- Bed of a desktop egg plotter; 400 a year, used indoors and carried about.
- Datum: x = 0 at the headstock's inner face, y = 0 under the spin axis, z = 0 on the table.
- The headstock's recess, 0.6 deep, takes the head end: y -54.5 to 22.5, ledge at z = 51.1 on the coated top. The tail end is at x = -216.
- Each end takes four M4 screws on 69 x 33.5 about y = -16, z = 28.75, reaching up to 7.8 in.
- A tailstock slides on the top, z = 51. Its keys, 6.5 wide and 2.8 deep, run at y = 0 from x = -208.5 to -68.
- A pen carriage slides on the rear, y = -54.1. Equal keys run at z = 32 from x = -106 to -11.5. The carriage's edge toward the tail goes from x = -110.75 to -51.25.
- Each has an M6 clamp stud in line with its keys and a nut inside, 15 across and 10 high, turned by fingers from below.
- The tailstock is pushed with 9 N, 46.5 above the top.
- The carriage's place must be readable, and two small hex drivers stored.

The bed needs two flat sliding faces, screws in both ends and room inside for nuts. An extruded tube of 6063 gives all three in one section, 76.2 x 44.5 mm, with a screw boss in each corner.

The walls are 3.2 mm, deeper than the 2.8 mm keys, so a clamp nut pulls on the wall and never on a key. Both slots are 6.6 mm wide, which leaves 0.1 mm of play; their flanks must stay bare, as a coat would use it up. The top slot runs on to x = -60.5.

A window of 188 x 65 mm in the underside opens both nuts to the fingers. It cuts away the lower rear boss along its length, but leaves 12 mm or more at each end for the threads, which are tapped 9 mm deep.

A 60 mm scale is cut above the rear slot, and two 3.2 mm holes near the tail hold the drivers. The scale is read at the carriage's edge toward the tail and runs from x = -111 to -51, so it covers all of that edge's travel. A 50 mm scale would end at x = -61, and the edge goes 9.75 mm further.

The part in CadQuery (millimetres):

```python
"""Strut. Origin on the table, under the spin axis; the head end goes into the headstock's recess."""

from math import radians, tan
import cadquery as cq

M4 = (4, 0.7)
TICK = 0.15
STRUT_L, STRUT_W, STRUT_H = 216, 76.2, 44.5
STRUT_Y, FOOT_H = -16, 6.5  # the strut's middle; its underside above the table
STRUT_WALL, STRUT_R = 3.2, 1
STRUT_Z, STRUT_TOP, STRUT_REAR = FOOT_H + STRUT_H / 2, FOOT_H + STRUT_H, STRUT_Y - STRUT_W / 2
END_SCREWS = (69, 33.5)
END_TAP = 9
END_DRILL = 12
BOSS_R = 3.6  # screw bosses in the section's corners
SLOT_W = 6.6
TOP_SLOT = (-208.5, -60.5)  # for objects 114 long, or 159 with the tailstock turned round and its plunger reversed
REAR_SLOT, REAR_SLOT_Z = (-106, -11.5), 32
WINDOW_X, WINDOW_Y, WINDOW_L, WINDOW_W, WINDOW_R = -110, -18, 188, 65, 10  # both clamp nuts lie open to it, to be held or turned from below
DRIVER_X, DRIVER_YS, DRIVER_D = -207, (-44.5, -35), 3.2  # holes that keep the two hex drivers
SCALE_X, SCALE_Z, SCALE_MM, SCALE_TICKS = -111, 36, 60, (2, 3, 4)  # covers the travel of the carriage's edge toward the tail
SEAT_DEPTH = 0.6
BOSS_H = (STRUT_H - END_SCREWS[1]) / 2 + BOSS_R  # the lower screw bosses above the strut's underside

SCALE_MARKS = [(SCALE_X + k, SCALE_TICKS[(k % 5 == 0) + (k % 10 == 0)]) for k in range(SCALE_MM + 1)]


def tick(start, length):
    """The groove of one scale mark, upward from start on the rear face."""
    return (
        cq.Workplane("XY", origin=start)
        .polyline([(-TICK, 0), (TICK, 0), (0, TICK)])
        .close()
        .extrude(length)
    )


def drilled(thread, tapped, deep):
    """A blind tapped hole going down from z = 0, with the drill's point."""
    major, core = thread[0] / 2, (thread[0] - thread[1]) / 2
    return (
        cq.Workplane("XZ")
        .polyline([(0, 0), (0, -deep - core * tan(radians(31))), (core, -deep), (core, -tapped), (major, -tapped), (major, 0)])
        .close()
        .revolve(360, (0, 0, 0), (0, 1, 0))
    )


def strut_extrusion(length):
    """The extrusion, about its own middle: a tube with a screw boss in each corner."""
    x, y = STRUT_W / 2 - STRUT_WALL, STRUT_H / 2 - STRUT_WALL
    bx, by = END_SCREWS[0] / 2 - BOSS_R, END_SCREWS[1] / 2 - BOSS_R
    wide = cq.Workplane("YZ").rect(2 * x, 2 * by).extrude(-length).edges("|X").fillet(0.8)
    tall = cq.Workplane("YZ").rect(2 * bx, 2 * y).extrude(-length).edges("|X").fillet(0.8)
    room = (
        wide.union(tall)
        .edges("|X")
        .filter(lambda e: abs(abs(e.Center().y) - bx) < 0.01 and abs(abs(e.Center().z) - by) < 0.01)
        .fillet(3)
    )
    return (
        cq.Workplane("YZ")
        .rect(STRUT_W, STRUT_H)
        .extrude(-length)
        .edges("|X")
        .fillet(STRUT_R)
        .cut(room)
    )


strut = strut_extrusion(STRUT_L + SEAT_DEPTH).translate((SEAT_DEPTH, STRUT_Y, STRUT_Z))

top_cuts = (
    cq.Workplane("XY", origin=(0, 0, STRUT_TOP))
    .pushPoints([(sum(TOP_SLOT) / 2, 0)])
    .slot2D(TOP_SLOT[1] - TOP_SLOT[0], SLOT_W)
    .pushPoints([(DRIVER_X, y) for y in DRIVER_YS])
    .circle(DRIVER_D / 2)
    .extrude(-STRUT_WALL - 1)
)
strut = strut.cut(top_cuts)

rear_slot = (
    cq.Workplane("XZ", origin=(sum(REAR_SLOT) / 2, STRUT_REAR, REAR_SLOT_Z))
    .slot2D(REAR_SLOT[1] - REAR_SLOT[0], SLOT_W)
    .extrude(-STRUT_WALL)
)
strut = strut.cut(rear_slot)

window = (
    cq.Workplane("XY", origin=(WINDOW_X, WINDOW_Y, FOOT_H))
    .rect(WINDOW_L, WINDOW_W)
    .extrude(BOSS_H + 1)  # through the floor and the rear screw boss
    .edges("|Z")
    .fillet(WINDOW_R)
)
strut = strut.cut(window)

end_hole = drilled(M4, END_TAP, END_DRILL).val()
head_holes = (
    cq.Workplane("YZ", origin=(SEAT_DEPTH, STRUT_Y, STRUT_Z))
    .rarray(END_SCREWS[0], END_SCREWS[1], 2, 2)
    .eachpoint(lambda loc: end_hole.moved(loc), True)
)
tail_holes = (
    cq.Workplane("ZY", origin=(-STRUT_L, STRUT_Y, STRUT_Z))
    .rarray(END_SCREWS[1], END_SCREWS[0], 2, 2)
    .eachpoint(lambda loc: end_hole.moved(loc), True)
)
strut = strut.cut(head_holes).cut(tail_holes)

scale = cq.Workplane().newObject([tick((x, STRUT_REAR, SCALE_Z), length).val() for x, length in SCALE_MARKS])
strut = strut.cut(scale)

result = strut
```
